A drone's two tail booms each have an aluminium box inside that carries all bending, and an aluminium tube that takes over from it for the last 400 mm. What is needed is the cover for the rear length, above and below, removable for work on the motors.

Datum: the seam with the front cover, on the boom's axis.

- The cover ends at a tail cone 1,340 mm aft.
- Outside, width by height: 84 × 102 mm at the seam, 164 × 164 mm at a motor pod 702 mm aft, 94 × 88 mm at the end.
- Screw seats for 2.9 mm screws lie on the crown and the keel, 8, 360, 930 and 1,330 mm aft.
- A motor 126 mm across, leaning 7 degrees, comes out of the pod above, and another below.
- A controller on each side spans 142 to 272 mm aft, 56 mm high about the axis. Its fins reach 46 mm from the centre and need outside air.
- Sun, rain, motor heat.
- 160 covers a year in all.

Above and below, the boom has the same outline, screws and motors. I split it at mid-height, so one shape serves all 160 places from a single forming tool.

The box and the tube inside take the bending, so the cover can be thin: 1.2 mm polycarbonate. It is tough, and it keeps its shape close to a warm motor better than ASA would. Bare, it would yellow and turn brittle in the sun, so it is painted white, with a paint that doesn't attack polycarbonate. The sides have 1.5 degrees of draft to leave the tool.

Openings are routed afterwards:

- The motor's hole is 134 mm across, 4 mm clear all round the 126 mm motor, which its lean partly uses.
- A window in each side, 131 mm long and 28.6 mm high from the split, is half of the controller's opening, with 0.6 mm of play. The fins stand about 4 mm proud of the 42 mm half width.
- One round 3.2 mm hole and three slots of 3.2 × 6 mm lie along the crown.

The edge stops 0.09 mm short of mid-height, so two covers meet without pressing.

Lengthwise, the cover needs room for heat and cold. Polycarbonate grows about 0.045 mm per metre and degree more than the aluminium inside. Over the 1,322 mm between the end screws, 30 degrees make 1.8 mm, and four round holes would give 0.3 mm: the cover would bow, or crack at its holes. So only the hole at 360 mm is round, and those at 8, 930 and 1,330 mm are slots along the boom. The last slot, 970 mm from the round hole, has to allow 1.3 mm and gives 1.55 mm each way. The round hole is the one nearest the controller, whose window then shifts by 0.3 mm at most, within its 0.6 mm of play. The screws are tightened only until their heads touch, so that the cover can slide.

The ends move by 0.5 mm at the seam and 1.3 mm at the tail cone. The cover is therefore 1 mm shorter at the seam than the usual panel gap asks, and 1.5 mm shorter at the tail cone.

The model, in build123d:

```python
"""Boom rear shell, as it lies on top. y runs aft and z up from the boom's axis; the seam with the front cover is at y = 500."""

import math
from bisect import bisect
from functools import cache
from itertools import accumulate
from build123d import *

SPLIT = 0.09  # half the gap between the upper and the lower cover
SEAM = 0.3  # gap between neighbouring panels
DRAFT = 1.5  # degrees, on the cover's sides
PASS = 3.2
BELLY = 460
HULL = (
    (-1216, 8, 542, 558, 550, 0, 2, 2),
    (-1195, 45, 521, 594, 550, 5, 2, 2.2),
    (-1135, 104, 495, 657, 553, 25, 2, 2.5),
    (-1020, 171, 471, 741, 556, 80, 2, 2.8),
    (-850, 222, BELLY, 797, 560, 130, 2.05, 3),
    (-560, 247, BELLY, 821, 610, 156, 2.3, 2.9),
    (-280, 256, BELLY, 834, 660, 172, 2.65, 2.7),
    (-124, 258, BELLY, 860, 660, 172, 2.85, 2.7),
    (10, 259, BELLY, 905, 660, 172, 2.9, 2.65),
    (150, 259, BELLY, 922, 660, 172, 2.9, 2.6),
    (400, 252, BELLY, 933, 660, 168, 2.7, 2.4),
    (480, 246, BELLY, 935, 664, 130, 2.6, 2.3),
    (600, 226, 496, 932, 700, 90, 2.5, 2.3),
    (745, 178, 564, 911, 760, 40, 2.4, 2.3),
    (820, 150, 602, 899, 780, 20, 2.4, 2.3),
    (900, 122, 656, 880, 790, 10, 2.4, 2.3),
    (965, 88, 712, 864, 790, 0, 2.4, 2.3),
)
NOSE_Y = HULL[0][0]
POD_Y = (-778, 1202)
BOOM = tuple((y, a, -h, h, 0, 0, n, n) for y, a, h, n in (
    (-990, 5, 5, 2.5), (-965, 25, 27, 3.5), (-900, 56, 58, 4.5), (-840, 77, 77, 5), (POD_Y[0], 82, 82, 5.5), (-715, 77, 79, 5),
    (-650, 63, 66, 5), (-570, 47, 53, 5.5), (-480, 42, 51, 6), (900, 42, 51, 6), (1000, 49, 56, 5.5), (1075, 64, 71, 5),
    (1140, 78, 79, 5), (POD_Y[1], 82, 82, 5.5), (1265, 78, 79, 5), (1330, 68, 65, 4), (1420, 59, 55, 3), (1840, 47, 44, 2.2)))
BOOM_WALL, BOOM_SPLIT_Y, SHOE_Y = 1.2, 500, BOOM[-1][0]
SPAR_Y, DOWEL_Y = 140, 290  # both lie level, at the height of the boom's axis
FORMER_Y, NOSE_FORMER_Y, TAIL_FORMER_Y = (-470, -150, 860), -874, (1430, SHOE_Y - 10)
WING_FORMER_Y = 345
SHELL_SCREW_GAP = 8  # from the seam between front and rear shells to the screw on each side of it
BOOM_NOTCHES = ((52, 110, 11), (SPAR_Y - 16, SPAR_Y + 16, 31), (190, DOWEL_Y + 12, 11))  # ways through the shells' sides: y from, to, half height
NOTCH_R, LOCK_HOLE = 3, 12
ESC = (130, 56, 26)
ESC_FROM = 430
ESC_PLAY = 0.6
MOTOR_HOLE = 134
# Polycarbonate grows more than the aluminium inside: the cover is held at one round hole, and slides at its slots
SLOT_Y, SLOT_LONG = (BOOM_SPLIT_Y + SHELL_SCREW_GAP, *TAIL_FORMER_Y), 6
END_ROOM = (1, 1.5)  # how much shorter the cover is for that, at the seam and at the tail cone


def sin(degrees):
    return math.sin(math.radians(degrees))


def cos(degrees):
    return math.cos(math.radians(degrees))


def tan(degrees):
    return math.tan(math.radians(degrees))


LEAN = tan(DRAFT)


def solve(rises, low, high):
    """Where a rising function passes 0."""
    for _ in range(30):
        low, high = (low, (low + high) / 2) if rises((low + high) / 2) > 0 else ((low + high) / 2, high)
    return (low + high) / 2


@cache
def fairing(rows):
    """How far each row lies along the body, and how its sizes change there without overshooting."""
    steps = [math.hypot(b[0] - a[0], max(abs(v - u) for u, v in zip(a[1:4], b[1:4]))) for a, b in zip(rows, rows[1:])]
    rates = [[(v - u) / h for u, v in zip(a, b)] for a, b, h in zip(rows, rows[1:], steps)]
    inner = [[2 * p * q / (p + q) if p * q > 0 else 0 for p, q in zip(a, b)] for a, b in zip(rates, rates[1:])]
    return [0, *accumulate(steps)], [rates[0], *inner, rates[-1]]


def row_along(rows, s):
    run, slopes = fairing(rows)
    k = min(max(bisect(run, s) - 1, 0), len(rows) - 2)
    h = run[k + 1] - run[k]
    t = (s - run[k]) / h
    return [(1 + 2 * t) * (1 - t) ** 2 * a + t * (1 - t) ** 2 * h * p + t * t * (3 - 2 * t) * b + t * t * (t - 1) * h * q
            for a, b, p, q in zip(rows[k], rows[k + 1], slopes[k], slopes[k + 1])]


@cache
def run_to(rows, y):
    return solve(lambda s: row_along(rows, s)[0] - y, -12, fairing(rows)[0][-1] + 20)


@cache
def station(rows, y):
    """The faired row at y."""
    return row_along(rows, run_to(rows, y))


def stations(rows, start, end, pitch):
    """Evenly spaced places from start to end: a loft through uneven sections bulges."""
    a, b = run_to(rows, start), run_to(rows, end)
    count = max(round((b - a) / pitch), 2)
    return [start, *(row_along(rows, a + (b - a) * k / count)[0] for k in range(1, count)), end]


def fullness(row, x, z):
    """Under 1 inside the section of that row, over 1 outside."""
    _, half, bottom, top, mid, flat, above, below = row
    wide, high = abs(x) + LEAN * abs(z - mid), abs(z - mid) + LEAN * abs(x) * (mid > BELLY)
    if z >= mid:
        return (wide / half) ** above + (high / (top - mid)) ** above
    return (max(wide - flat, 0) / (half - flat)) ** below + (high / (mid - bottom)) ** below


def hull(rows, y, angle, centre=None):
    """The point of a body's outside at y, in that direction from its widest line (or from the height centre), and its normal."""
    row, c, s, step = station(rows, y), cos(angle), sin(angle), 0.05
    centre = row[4] if centre is None else centre
    r = solve(lambda r: fullness(row, r * c, centre + r * s) - 1, 0, 400)
    x, z = r * c, centre + r * s
    normal = Vector(fullness(row, x + step, z) - fullness(row, x - step, z),
                    fullness(station(rows, y + step), x, z) - fullness(station(rows, y - step), x, z),
                    fullness(row, x, z + step) - fullness(row, x, z - step))
    return Vector(x, y, z), normal.normalized()


@cache
def girth(rows, y, count=56):
    """Points and normals all round a body at y, from the keel on."""
    return [hull(rows, y, 360 * k / count - 90) for k in range(count)]


def ring(rows, y, depth=0.0, level=True, thick=0.0):
    """Points all round a body, depth under its outside; they stay at y if level, else they move in with the wall. thick: of a flat frame that must fit there."""
    spots = girth(rows, y)
    at = y if level else y - depth * sum(n.Y for _, n in spots) / len(spots)
    along = [Vector(0, 1, 0) - n * n.Y for _, n in spots]
    depths = [depth + abs(n.Y) * thick / 2 for _, n in spots]
    return [p - n * d + t * ((at - y + d * n.Y) / t.Y) for (p, n), t, d in zip(spots, along, depths)]


def hoop(points, start=0):
    """A closed smooth wire through points."""
    points = points[start:] + points[:start]
    return Wire([Edge.make_spline(points, periodic=True, parameters=list(range(len(points) + 1)))])


@cache
def body(rows, start, end, depth=0.0, seam=0):
    """The solid of a body from start to end, depth under its outside. seam: the quarter turn from the keel at which its face closes."""
    pitch = 40 if rows is HULL and start > NOSE_Y else 24
    rings = [ring(rows, y, depth, level=False) for y in stations(rows, start, end, pitch)]
    return Solid.make_loft([hoop(points, seam * len(points) // 4) for points in rings])


def block(x0, x1, y0, y1, z0, z1):
    return Solid.make_box(x1 - x0, y1 - y0, z1 - z0, Plane((x0, y0, z0)))


def wall_between(inner, outer):
    """The solid between two lofts through the same number of wires."""
    faces = [Shell.make_loft(wires).face() for wires in (inner, outer, (inner[0], outer[0]), (inner[-1], outer[-1]))]
    return Solid(Shell(faces)).fix()


def shell_wires(rows, start, end, depth, seam):
    return [hoop(points := ring(rows, y, depth), seam * len(points) // 4) for y in stations(rows, start, end, min(30 if rows is HULL else 34, (end - start) / 3))]


@cache
def shell(rows, start, end, depth, wall, seam=0):
    """A wall that follows a body from start to end, depth under its outside."""
    return wall_between(*(shell_wires(rows, start, end, under, seam) for under in (depth + wall, depth)))


def pin(at, way, d, length):
    """A round tool that reaches length each way from at."""
    way = Vector(way).normalized()
    return Solid.make_cylinder(d / 2, 2 * length, Plane(Vector(at) - way * length, z_dir=way))


def prism(face, way, length):
    return Solid.extrude(face, Vector(way) * length)


def polygon(points, radius=0.0):
    """A flat face with rounded corners."""
    face = Face(Wire.make_polygon([Vector(p) for p in points]))
    face = face if face.normal_at().Z >= 0 else -face
    return face.fillet_2d(radius, face.vertices()) if radius else face


def pane(x0, x1, y0, y1, radius=0.0):
    return polygon([(x0, y0), (x1, y0), (x1, y1), (x0, y1)], radius)


def along_x(x, y=0.0, z=0.0):
    """The place of a piece whose z points along +x, its x aft and its y up."""
    return Plane((x, y, z), x_dir=(0, 1, 0), z_dir=(1, 0, 0)).location


def boom_span(pod):
    """From where to where the front (0) or rear (1) shells reach."""
    return ((BOOM[0][0], BOOM_SPLIT_Y - SEAM / 2), (BOOM_SPLIT_Y + SEAM / 2, SHOE_Y))[pod]


SHELL_SCREW_Y = ((NOSE_FORMER_Y, *FORMER_Y[:2], WING_FORMER_Y, BOOM_SPLIT_Y - SHELL_SCREW_GAP), (BOOM_SPLIT_Y + SHELL_SCREW_GAP, FORMER_Y[2], *TAIL_FORMER_Y))


def crown(y):
    """The point on top of the boom, and its normal."""
    point, normal = hull(BOOM, y, 90)
    return Vector(0, y, point.Z), Vector(0, normal.Y, normal.Z).normalized()


TOWARD_WING = (1, -1)  # from each pod, along y


def esc_y(pod, along):
    """A place along a motor controller, from its end at the motor."""
    return POD_Y[pod] + TOWARD_WING[pod] * (ESC_FROM + along)


def shell_notches(pod):
    """The windows for the controllers' fins, and in the front shells the ways into the wing."""
    y0, y1 = sorted(esc_y(pod, along) for along in (-ESC_PLAY, ESC[0] + ESC_PLAY))
    return [(y0, y1, ESC[1] / 2 + ESC_PLAY), *BOOM_NOTCHES * (not pod)]


pod = 1

start, end = boom_span(pod)
with BuildPart() as part:
    if pod:
        add(shell(BOOM, start, end, 0, BOOM_WALL))
        add(block(-100, 100, start + END_ROOM[0], end - END_ROOM[1], -100, 100), mode=Mode.INTERSECT)
    else:
        add(body(BOOM, start, end + 4))
        add(body(BOOM, start, end + 6, BOOM_WALL), mode=Mode.SUBTRACT)
    add(block(-100, 100, start - 1, end + pod, SPLIT, 100), mode=Mode.INTERSECT)
    add(pin((0, POD_Y[pod], 80), (0, 0, 1), MOTOR_HOLE, 30), mode=Mode.SUBTRACT)
    add([pin(*crown(y), PASS, 6) for y in SHELL_SCREW_Y[pod] if y not in SLOT_Y], mode=Mode.SUBTRACT)
    add([prism(pane(-PASS / 2, PASS / 2, y - SLOT_LONG / 2, y + SLOT_LONG / 2, 1.5), (0, 0, 1), 100) for y in SLOT_Y], mode=Mode.SUBTRACT)
    add([prism(along_x(-60) * pane(y0, y1, -8, high, NOTCH_R), (1, 0, 0), 120) for y0, y1, high in shell_notches(pod)], mode=Mode.SUBTRACT)
    if not pod:
        add(pin((0, SPAR_Y, 50), (0, 0, 1), LOCK_HOLE, 10), mode=Mode.SUBTRACT)

result = part.part
```
